Four uprights join the steel base of a guide robot to the plate that carries its head. Everything between hangs on them: decks with computers, a scanner, message boards and fans.

- Below: a 5 mm deck with a 9 mm hole on the upright's axis. Beside it, 14 mm from that axis, an 8 mm dowel stands 11 mm out of the deck, to stop the upright from turning.
- Above: a 5 mm plate with the same hole. The clear height between the two is 756 mm.
- Units are fixed with M6 screws on the sides, from 228 to 713 mm above the deck. These heights may change during the robot's life.
- Load on each, when someone pushes the robot's head: 400 N along it and 50 N across its top.
- 80 a year, dry indoor use.

Because the fixing heights may change, drilled tube is a poor choice: each change means new holes. A stock 30 x 30 mm slotted profile in 6063-T6 takes a nut at any height on all four sides.

The work is one saw cut to 756 mm and a thread at each end. The profile's 6.8 mm core hole is the right size for M8, so it is tapped 22 mm deep without drilling. An M8 x 20 screw through a 5 mm plate then holds in 15 mm of thread. The slot is 8.2 mm wide and receives the 8 mm dowel, so squaring the upright needs no machining either.

Even if only one end held it stiffly, 50 N at 756 mm is 38 N m. Over the section's 2,500 mm³ that gives 15 MPa.

The part in build123d (millimetres):

```python
"""Post."""

from build123d import *

CUT = Mode.SUBTRACT
NECK_Z = 958
DECK_Z = 197
POST_CORE = 6.8
POST_TAP = 22
HEAD_T = 5


def rod(places, d, start, end, mode=Mode.ADD):
    """A cylinder along z at each place, between two heights."""
    with Locations(*places), Locations((0, 0, (start + end) / 2)):
        Cylinder(d / 2, abs(end - start), mode=mode)


def bore(places, d, start, end):
    rod(places, d, start, end, CUT)


HERE = [(0, 0, 0)]


def both(points):
    """The points, and the same turned half round."""
    return [*points, *[(-x, -y) for x, y in points]]


POST_L = NECK_Z - HEAD_T - DECK_Z


def post_outline():
    side = [(-15, -15), (-4.1, -15), (-4.1, -12.9), (-8.25, -12.9), (-8.25, -10.2), (-4.3, -6.25), (4.3, -6.25), (8.25, -10.2), (8.25, -12.9), (4.1, -12.9), (4.1, -15)]
    return both([*side, *[(-y, x) for x, y in side]])


with BuildPart() as post:
    with BuildSketch():
        Polygon(*post_outline(), align=None)
        Circle(POST_CORE / 2, mode=CUT)
    extrude(amount=POST_L)
    bore(HERE, 8, 0, POST_TAP)
    bore(HERE, 8, POST_L - POST_TAP, POST_L)

result = post.part
```
